Needed once a year, this piece carries a ducted fan on the free upper end of an upright bar load cell, on the stern of a ship model in an indoor basin. From the cell's lower end and its aft face, the cell is 12 mm wide, 6 thick and 51 high, with M3 threads at 39 and 46 up in the aft face, and the fan's axis lies fore and aft, 91 up. The fan's duct is 60 mm outside and 56 inside, 57 long and flared at its front end; it weighs 84 g with the rotor, blows aft and pushes forward with 0.7 N, though the cell can be loaded to 5 N. Nothing but the screwed joint may touch the cell.

The holder is a ring with a lug, printed in solid PETG. The ring is 68 mm outside and 28 long. The duct slides in from the front, since its flare is there, into a 60.3 mm seat 19 mm deep, and is glued against a lip. The lip's 57 mm bore is wider than the duct's 56, so it does not choke the jet. The wall round the duct is 3.8 mm, and the ring passes 6 mm above the cell.

The lug is 14 mm wide and 7 thick, with two 3.4 mm holes. At 5 N its upper hole sees 5 × 45 = 225 N mm on 87 mm³, or 2.6 MPa. Printing with the ring's axis upright lays the layers along the lug, so this bending does not pull them apart. Two small round ears stand at the ring's sides.

The part in CadQuery (millimetres):

```python
"""Fan holder, in the ship's frame: x forward from the transom, z up from the keel. The cell's aft face lies at x = 76 and its lower end at z = 326."""

import cadquery as cq

PRINT_PLAY = 0.3  # on printed holes that something is bonded into
FAN_Z = 417
DUCT_D = 60
DUCT_X = 78
BEAM_X = 76
BEAM_Z = 326
BEAM_HOLES = ((5, 12), (39, 46))
LUG_T = 7
FAN_RING_D, FAN_RING_L, FAN_EAR_D, FAN_EAR_L = DUCT_D + 8, 28, 10, 14

x = BEAM_X - LUG_T
lug_z0 = BEAM_Z + BEAM_HOLES[1][0] - 4
lug_z1 = FAN_Z - DUCT_D / 2

lug = (
    cq.Workplane("YZ", origin=(x, 0, (lug_z0 + lug_z1) / 2))
    .rect(14, lug_z1 - lug_z0)
    .extrude(LUG_T)
)
duct = (
    cq.Workplane("YZ", origin=(DUCT_X, 0, FAN_Z))
    .circle((DUCT_D + PRINT_PLAY) / 2)
    .extrude(FAN_RING_L)
)

holder = (
    cq.Workplane("YZ", origin=(x, 0, FAN_Z))
    .circle(FAN_RING_D / 2)
    .extrude(FAN_RING_L)
    .pushPoints([(s * FAN_RING_D / 2, 0) for s in (-1, 1)])
    .circle(FAN_EAR_D / 2)
    .extrude(FAN_EAR_L)
    .union(lug)
    .moveTo(0, 0)
    .circle((DUCT_D - 3) / 2)
    .cutBlind(FAN_RING_L)
    .cut(duct)
    .pushPoints([(0, BEAM_Z + z - FAN_Z) for z in BEAM_HOLES[1]])
    .circle(3.4 / 2)
    .cutBlind(LUG_T)
)

result = holder
```
